Two of these hold the fixed jaw of a pair of locking pliers in its folded handle. The jaw's tang is 7 mm thick and sits between two 2 mm cheeks, 11 mm over all. The holes through all three are 6.2 mm.

The joint must have no play at all, since any movement shows at the jaw tips. When the tool grips at 7 kN, the front rivet carries 12.7 kN across its axis, shared between the two cheeks. Nothing turns on it. The tool may be 20 mm thick at most, and the hand touches this area, so leave no sharp edges. Tools are kept in damp boxes. That makes 400,000 a year.

Zero play is what decides this rivet. It has to swell and fill its holes when it is set, so it is soft: annealed 23MnB4, cold headed and plated. It goes in as 6 mm wire, and a press upsets the whole shank to 6.2 mm.

At that size the front rivet sees 12,700 / (2 × 30.2 mm²) = 210 MPa in shear. That is high for soft steel, so the joint needs a load test.

Both ends finish as low domes, 9 mm across and 2.2 mm high. They overlap the hole by 1.4 mm all round, bring the joint to 15.4 mm over the heads, and have no corner to catch the hand.

The part in OpenSCAD (millimetres):

```openscad
// Tang rivet.

$fn = 96;

TANG_RIVET = [6.2, 9, 2.2];  // soft, and swelled until it fills the holes of tang and cheeks
FRONT_W = 11;

module rivet(shank, head, high, grip) {
    top = grip / 2 + high;
    radius = (pow(head / 2, 2) + pow(high, 2)) / (2 * high);  // of the domed head
    angle = asin(head / 2 / radius);
    steps = ceil($fn / 4);

    // upper half of the outline, from the shank over the dome to the axis
    half = [
        [shank / 2, grip / 2],
        for (i = [steps:-1:0])
            let (a = angle * i / steps)
            [radius * sin(a), top - radius * (1 - cos(a))]
    ];

    rotate_extrude()
        polygon(concat(
            half,
            [for (i = [len(half) - 1:-1:0]) [half[i][0], -half[i][1]]]
        ));
}

rivet(TANG_RIVET[0], TANG_RIVET[1], TANG_RIVET[2], FRONT_W);
```
